Behind our ball launcher hangs a catching net, and it needs something to hang from. The net weighs up to 2 kg and has two cords, 198 mm apart. They should hang 82 mm behind the launcher's flat, upright rear face and 33 mm below the fixing line.

On that line the face has two 4.5 mm holes, 45 mm to each side of the middle; the M4 threads lie behind them and start 4.6 mm deep. Drive boxes overhang from 53 mm above the line, so stay below them. Balls that land on the bracket must run off backward into the net, not sideways.

It is used indoors and handled by pupils. We need 3,000 a year, one per machine.

A flat fixing, a surface that sheds balls and two cord points can all come from one sheet. I laser-cut 1.52 mm DC01 and bend it three times, then zinc-plate it.

The shelf is 94 mm long and slopes down 20° to the rear, so balls roll off into the net. Lips 15 mm high along both sides keep them from leaving sideways and stiffen the shelf. Each lip has a 4 mm eye for a cord, 84 mm down the slope.

At the root a flange rises against the launcher, with two 4.5 mm holes 14 mm above the fold. The net's 20 N acts 82 mm out: 1,640 N·mm on a fold 188 mm wide gives 23 MPa.

The lips start 8 mm from the root, and the flange is narrower than the shelf, so the folds do not run into each other.

Pupils handle the bracket, and left square, the lips would end in sharp corners of 1.52 mm sheet, 93 mm behind the face. So the lips' four upper corners and the flange's two are rounded to 5 mm in the laser cut, and I have all edges and both eyes deburred before plating.

The part in build123d (millimetres):

```python
"""Net bracket. +x is forward and +z is up; the launcher's rear face is x = -38, and the fixing line is z = 250."""

from math import atan2, copysign, cos, pi, radians, sin, tan
from build123d import *

BEND = 60  # band's default radius, not used here
CLEAR = {2.5: 2.9, 2.9: 3.3, 3: 3.4, 3.5: 4, 4: 4.5, 5: 5.5}
SHIELD_REAR = -38
BRACKET_W, BRACKET_LEN, BRACKET_SLOPE, BRACKET_Z, BRACKET_LIP, BRACKET_T = 200, 94, 20, 236, 15, 1.52
BRACKET_ROOT, BRACKET_NECK, BRACKET_EYE = 24, 8, (84, 10, 4)  # the eye: down the slope from the root, above the shelf's underside, diameter
BRACKET_SCREWS = [(-45, 250), (45, 250)]  # y, z
BRACKET_ROUND = 5  # the free corners of lips and flange; all edges and both eyes are deburred before plating
ADD = Mode.ADD
CUT = Mode.SUBTRACT
PLAN = Plane.XY
SIDE = Plane.XZ  # sketches in x, z; heights run toward -y
FRONT = Plane.YZ  # sketches in y, z; heights run forward


def slope(angle):
    return tan(radians(angle))


def polar(radius, angle):
    return radius * cos(radians(angle)), radius * sin(radians(angle))


def round_at(sketch, radius, *points):
    """Rounds the corners of a sketch that lie nearest to the points."""
    fillet([sketch.vertices().sort_by_distance((*point, 0))[0] for point in points], radius)


def outline(*corners):
    """A polygon; a corner's third number is its radius."""
    with BuildSketch() as sketch:
        Polygon(*[corner[:2] for corner in corners], align=None)
        for corner in corners:
            if len(corner) > 2:
                round_at(sketch, corner[2], corner[:2])
    return sketch.sketch


def beside(corners, left):
    """The corners of a line that runs parallel to another, on its left."""
    ways = [atan2(b[1] - a[1], b[0] - a[0]) for a, b in zip(corners, corners[1:])]
    moved = []
    for (x, y, *radius), before, after in zip(corners, [ways[0], *ways], [*ways, ways[-1]]):
        turn = (after - before + pi) % (2 * pi) - pi
        reach, across = left / cos(turn / 2), before + turn / 2 + pi / 2
        radius = [r - left * copysign(1, turn) for r in radius if turn]
        moved.append((x + reach * cos(across), y + reach * sin(across), *[r for r in radius if r > 0]))
    return moved


def prism(sketch, start, end, lean=0, plane=PLAN, mode=ADD):
    """Extrudes a sketch from one height to another; it narrows toward the end by a draft of lean degrees."""
    first = plane.offset(start)
    way = plane.z_dir * copysign(1, end - start)
    with BuildPart() as feature:
        extrude((first * sketch).faces(), abs(end - start), dir=way)
        if lean:
            sides = [face for face in feature.faces() if abs(face.normal_at().dot(way)) < 0.5]
            draft(sides, Plane(first.origin, z_dir=way), lean)
    return add(feature.part, mode=mode)


def turned(corners, at=(0, 0), plane=PLAN, mode=ADD):
    """Revolves an outline of (radius, height) about the plane's normal through a point."""
    origin = plane.from_local_coords((*at, 0))
    section = Plane(origin, plane.x_dir, -plane.y_dir) * outline(*corners)
    return revolve(section.faces(), Axis(origin, plane.z_dir), mode=mode)


def peg(d, start, end, at=(0, 0), lean=0, plane=PLAN, mode=ADD):
    """A round boss or hole, d across at its start; it widens toward the end by a draft of lean degrees."""
    return turned([(0, start), (d / 2, start), (d / 2 + abs(end - start) * slope(lean), end), (0, end)], at, plane, mode)


def hole(d, start, end, at=(0, 0), lean=0, plane=PLAN):
    return peg(d, start, end, at, lean, plane, CUT)


def band(points, width, radius=BEND):
    """The face of a strip along a line with rounded corners."""
    line = [(*point, radius) for point in points]
    return outline(*beside(line, width / 2), *reversed(beside(line, -width / 2)))


def shelf():
    """The underside of the net bracket's sloping shelf: x runs down it, to the rear."""
    run, rise = polar(1, BRACKET_SLOPE)
    return Plane((SHIELD_REAR, 0, BRACKET_Z), (-run, 0, -rise), (-rise, 0, run))


def bracket_corner():
    """Where the middles of the root and the shelf meet, in x and z."""
    return SHIELD_REAR - BRACKET_T / 2, BRACKET_Z + BRACKET_T / 2 * slope(45 - BRACKET_SLOPE / 2)


t, half = BRACKET_T, BRACKET_W / 2
corner = bracket_corner()
tip = shelf().from_local_coords((20, 0, t / 2))
across = Plane(shelf().origin, shelf().y_dir, shelf().x_dir)
with BuildPart() as bracket:
    prism(band([(corner[0], BRACKET_Z + BRACKET_ROOT), corner, (tip.X, tip.Z)], t, 1.5 * t), 4 * t - half, half - 4 * t, plane=SIDE)
    prism(band([(t / 2 - half, BRACKET_LIP), (t / 2 - half, t / 2), (half - t / 2, t / 2), (half - t / 2, BRACKET_LIP)], t, 1.5 * t), BRACKET_NECK, BRACKET_LEN, plane=across)
    # The free corners are the short edges through the sheet; they are rounded before the holes add seams as short
    fillet([e for axis in (Axis.X, Axis.Y) for e in bracket.edges().filter_by(axis) if e.length < 1.5 * t], BRACKET_ROUND)
    eye = shelf().from_local_coords((BRACKET_EYE[0], 0, BRACKET_EYE[1]))
    hole(BRACKET_EYE[2], -half, half, (eye.X, eye.Z), plane=SIDE)
    for at in BRACKET_SCREWS:
        hole(CLEAR[4], SHIELD_REAR - t, SHIELD_REAR, at, plane=FRONT)

result = bracket.part
```
